A travelling column, 720 x 540 mm outside, carries a long boom to one side. It is a closed box made from a front and a rear piece; this is the rear one. It covers the 360 mm behind the column's axis.

Heights are from the column's base, other positions from its axis. Left and right are as seen from in front of the column.

- Foot plate ends at 25 mm; head plate begins at 2,607 mm.
- The boom bends the column forwards with 31 kN m. The top may tilt 0.3 mrad at most.
- Left side: a grommet for a 170 mm hole, 183 mm back, 255 mm up, and a seam cover with M5 screws 35 mm back at 110, 410, 790, 1,280, 1,720, 2,150 and 2,520 mm.
- Rear: a connector for a 60 mm hole, with M6 screws on a 70 mm square, 130 mm to the right, 900 mm up.
- Rear and right side: a shelf on each, with M10 screws at 171 and 251 mm up, 60 and 140 mm either side of the axis.
- Shelves can only be screwed on from outside.
- 60 a year.

The limit is stiffness, not strength. With 10 mm walls the closed box tilts 31e6 x 2,582 / (210,000 x 1.93e9) = 0.2 mrad. With 6 mm it would be 0.32, over the limit.

The piece is S235 plate, laser-cut flat with its openings and bent twice to a channel 540 mm wide and 360 mm deep, with 12 mm inside radii. It is 2,582 mm long, the distance between foot and head plate.

Two channels need only two long seams. These lie on the column's axis, where forward bending causes no stress, so the welds carry mainly shear.

The wall is thick enough to be tapped, so nothing needs a nut inside the closed box. There are twelve M10 threads, eight in the rear and four in this half of the right side, seven M5 for the seam cover and four M6 for the connector. They are tapped after welding.

The part in build123d (millimetres):

```python
"""Column rear."""

from build123d import *

GRIND = 0.5  # taken off each ground face
PLATE_STOCK = 25
PLATE = PLATE_STOCK - 2 * GRIND  # mounting plates, ground on both faces
FLANGE = 25
SEAT = 20
BLOCK_STEP = 3
GUIDE_45 = dict(rail=(45, 38), pitch=105, screw=12, sunk=17, block=(120, 171, 60), flange=15, bolts=(100, 80), bolt=12)
FLOOR_PLATE = (105, 270, 16)
FOOT_PLATE = (220, 136, 15)
JACK_NUT = 8
BEAM_H = 180
FOOT_Z = FLOOR_PLATE[2] + JACK_NUT + 1
BEAM_Z = FOOT_Z + FOOT_PLATE[2]
BEAM_TOP = BEAM_Z + BEAM_H
SEAT_TOP = BEAM_TOP + SEAT
CARRIAGE_Z = SEAT_TOP + GUIDE_45["block"][2] - BLOCK_STEP
CARRIAGE_TOP = CARRIAGE_Z + PLATE
COLUMN_W = 720
COLUMN_D = 540
COLUMN_H = 2632
WALL = 10
WALL_R = 12
COLUMN_HOLE, COLUMN_HOLE_AT = 170, (-183, 255)
COUPLING_HOLE = 60
COUPLING_PITCH = 70
TORCH_INLET_AT = (130, 900)  # the rear connector: to the right of the axis, and up
STRIP_PITCH = 70
STRIP_SCREWS = (110, 410, 790, 1280, 1720, 2150, 2520)
SHELF_Z = 617
BACK_BOLTS = [(x, z) for x in (-140, -60, 60, 140) for z in (-45, -125)]
DOWN = (Align.CENTER, Align.CENTER, Align.MAX)
X, Y, Z = Vector(1, 0, 0), Vector(0, 1, 0), Vector(0, 0, 1)


def at(point=(0, 0, 0), way=Z, across=None):
    """A place whose z points along way and whose x points along across."""
    return Location(Plane(origin=point, z_dir=way, x_dir=across or (Y if abs(way.X) > 0.9 else X)))


def on(place, spots, height=0):
    return [place * Pos(u, v, height) for u, v in spots]


def grid(w, h):
    return [(u * w / 2, v * h / 2) for u in (-1, 1) for v in (-1, 1)]


def outline(corners):
    """A polygon; a third number at a corner is its radius."""
    with BuildSketch() as sketch:
        Polygon(*[c[:2] for c in corners], align=None)
        for u, v, radius in (c for c in corners if len(c) > 2 and c[2]):
            fillet(sketch.vertices().sort_by_distance((u, v, 0))[0], radius)
    return sketch.sketch


def inset(line, by):
    """The open polyline moved to its left."""
    points = [Vector(*p) for p in line]
    left = [Z.cross((b - a).normalized()) for a, b in zip(points, points[1:])]
    return [tuple(p + (m + n) * (by / (1 + m.dot(n))))[:2] for p, m, n in zip(points, left[:1] + left, left + left[-1:])]


def folded(line, t, radius):
    """Section of a bent sheet: the metal lies left of the line, and every bend has this inside radius."""
    points = [Vector(*p) for p in line]
    turns_left = [(b - a).cross(c - b).Z > 0 for a, b, c in zip(points, points[1:], points[2:])]
    near = [0, *(radius + t * left for left in turns_left), 0]
    far = [0, *(radius + t * (not left) for left in turns_left), 0]
    return outline([(*p, r) for p, r in zip(line, near)] + [(*p, r) for p, r in zip(inset(line, t), far)][::-1])


def prism(sketch, length, place=Location(), mode=Mode.ADD):
    extrude(place * sketch, amount=length, dir=Plane(place).z_dir, mode=mode)


def bore(places, d, depth):
    with Locations(*places):
        Cylinder(d / 2, depth, align=DOWN, mode=Mode.SUBTRACT)


def coupling_hole(place, t):
    bore([place], COUPLING_HOLE, t)
    bore(on(place, COUPLING_SCREWS), 6, t)


COUPLING_SCREWS = grid(COUPLING_PITCH, COUPLING_PITCH)
TORCH_INLET = at((-COLUMN_W / 2, *TORCH_INLET_AT), -X)
STRIP_HOLES = [(side * STRIP_PITCH / 2, z) for z in STRIP_SCREWS for side in (-1, 1)]
SHELF_HEIGHT = SHELF_Z - CARRIAGE_TOP
SHELF_FACES = [at((-COLUMN_W / 2, 0, SHELF_HEIGHT), -X, -Y), at((0, COLUMN_D / 2, SHELF_HEIGHT), Y, -X)]


def across_y(y):
    """The x-z plane at y; what is drawn on it grows toward the viewer."""
    return at((0, y, 0), -Y)


def column_half(side):
    w, d = side * COLUMN_W / 2, side * COLUMN_D / 2
    with BuildPart() as half:
        prism(folded([(0, -d), (w, -d), (w, d), (0, d)], WALL, WALL_R), COLUMN_H - 2 * FLANGE, Pos(0, 0, FLANGE))
        bore(on(across_y(-COLUMN_D / 2), [p for p in STRIP_HOLES if p[0] * side > 0]), 5, WALL)
        bore([p for face in SHELF_FACES for p in on(face, BACK_BOLTS) if p.position.X * side > 0], 10, WALL)
    return half.part


with BuildPart() as half:
    add(column_half(-1))
    bore(on(across_y(-COLUMN_D / 2), [COLUMN_HOLE_AT]), COLUMN_HOLE, WALL)
    coupling_hole(TORCH_INLET, WALL)

result = half.part
```
